- Takes a toothed belt's drive on to an input shaft of a robot's wrist. One design serves two shafts.
- Belt: HTD 5M, 9 mm wide. The motor's pulley has 20 teeth, and the ratio is 1:1. That pulley has flanges and guides the belt.
- The closed belt has to slide on from the side, over the pulley in its place. The motor can slide 3 mm toward the pulley or away from it.
- Both shafts are 14 mm across, with a 5 mm wide key.
- Measured from the belt's middle, shaft A ends 12 mm outward, and a reducer's case stands 7 mm inward.
- Shaft B ends 6 mm outward, and a seal's housing stands 14 mm inward.
- Torque 1.3 N m continuous, 1.7 N m peak, reversing; up to 5,000 rpm.
- 600 a year.

One pulley can serve both shafts if it is lopsided and turned round on one of them. It reaches 5.5 mm to one side of the belt's middle and 12 mm to the other. On shaft A the hub points outward and ends flush with the shaft, with 1.5 mm left to the reducer. On shaft B it points inward and clears the seal's housing by 2 mm.

The rim has 20 grooves, is 11 mm wide and has no flanges, so the belt slides on sideways. On shaft B it goes straight into the grooves' open ends. On shaft A the 30 mm hub closes them, and the belt's 2.06 mm teeth have to ride over it. Round half the pulley that takes π × (15 + 2.06 − 15.35) = 5.4 mm of slack, so the motor is first slid 2.7 mm nearer, of the 3 mm it has.

The blank is turned from 7075-T6, the grooves are milled and the keyway is broached; anodising resists belt wear. An M4 set screw in the hub presses on the key.

The part in FreeCAD (millimetres):

```python
"""Wrist pulley."""

import math
import FreeCAD as App
import Part
from FreeCAD import Vector

LEAD_IN = 0.3  # chamfer on the bore, the hub's end and the rim
BORE = 14
KEY = 5
SCREW, SCREW_DEPTH = 4, 7.5
BELT_PITCH, BELT_LINE = 5, 0.57
DEEP, ROOT, FLANK, TIP = 2.2, 1.6, 6, 0.5  # the pulley's groove for the belt's tooth: radii, and the flanks' flare in degrees
FEW = 20
WIDE = 11
WRIST_PULLEY_HUB = (30, 6.5)


def arcs(corners):
    """Where each corner's arc begins, its middle, and where it ends."""
    out = []
    for i, (x, y, r) in enumerate(corners):
        a, c = corners[i - 1], corners[(i + 1) % len(corners)]
        p = Vector(x, y, 0)
        u = (Vector(a[0], a[1], 0) - p).normalize()
        v = (Vector(c[0], c[1], 0) - p).normalize()
        half = u.getAngle(v) / 2
        leg = r / math.tan(half)
        out.append((p + u * leg, p + (u + v).normalize() * (r / math.sin(half) - r), p + v * leg))
    return out


def sketch(corners):
    """A face from a list of corners (x, y, radius), counter-clockwise."""
    edges = []
    points = arcs(corners)
    for i, (a, m, b) in enumerate(points):
        c = points[(i + 1) % len(points)][0]
        if (b - a).Length > 1e-6:
            edges.append(Part.Arc(a, m, b).toShape())
        if (c - b).Length > 1e-6:
            edges.append(Part.LineSegment(b, c).toShape())
    return Part.Face(Part.Wire(edges))


def spun(profile):
    """A solid of revolution about z from points (diameter, z)."""
    points = [Vector(d / 2, 0, z) for d, z in profile]
    face = Part.Face(Part.makePolygon(points + points[:1]))
    return face.revolve(Vector(0, 0, 0), Vector(0, 0, 1), 360)


def rim_d(teeth):
    return round(teeth * BELT_PITCH / math.pi - 2 * BELT_LINE, 2)


def groove_outline(teeth):
    """The groove on +x: from the rim over a tip radius, down a flaring flank, round the root and out again."""
    r, flare = rim_d(teeth) / 2, math.radians(FLANK)
    root = ROOT * math.tan(math.pi / 4 - flare / 2)
    mouth = root + DEEP * math.tan(flare)
    x = math.sqrt(r * r - mouth * mouth)
    beyond = mouth + 1.5 * TIP
    half = [(r + 3, beyond, 0), (x - (beyond - mouth) * mouth / x, beyond, 0), (x, mouth, TIP), (r - DEEP, root, ROOT)]
    return half + [(px, -py, pr) for px, py, pr in reversed(half)]


def plain_pulley(teeth, bore, hub, long):
    """It has no flanges, so that the belt slides on from the side; the motor's pulley guides the belt."""
    half, rim, edge = WIDE / 2, rim_d(teeth), LEAD_IN
    body = spun([
        (bore, -half - long + edge), (bore + 2 * edge, -half - long),
        (hub - 2 * edge, -half - long), (hub, -half - long + edge),
        (hub, -half - (rim - hub) / 2), (rim, -half),
        (rim, half - edge), (rim - 2 * edge, half),
        (bore + 2 * edge, half), (bore, half - edge),
    ])

    gap = sketch(groove_outline(teeth)).extrude(Vector(0, 0, WIDE))
    gap.translate(Vector(0, 0, -half))
    for k in range(teeth):
        body = body.cut(gap.rotated(Vector(0, 0, 0), Vector(0, 0, 1), 360 * k / teeth))

    # set screw, through the hub into the keyway
    screw = Part.makeCylinder(SCREW / 2, SCREW_DEPTH + 1, Vector(hub / 2 + 1, 0, -half - long / 2), Vector(-1, 0, 0))
    return body.cut(screw)


def key_top(d, wide):
    """DIN 6885: the key stands so far from the axis, and the hub's keyway 0.3 further."""
    return d / 2 + {3: 1.2, 5: 2, 6: 2.5, 8: 3}[wide]


def keyway(d, wide, z0, z1):
    return Part.makeBox(key_top(d, wide) + 0.3, wide, z1 - z0, Vector(0, -wide / 2, z0))


pulley = plain_pulley(FEW, BORE, *WRIST_PULLEY_HUB)
pulley = pulley.cut(keyway(BORE, KEY, -WIDE / 2 - WRIST_PULLEY_HUB[1], WIDE / 2))

result = pulley
Part.show(result)
```
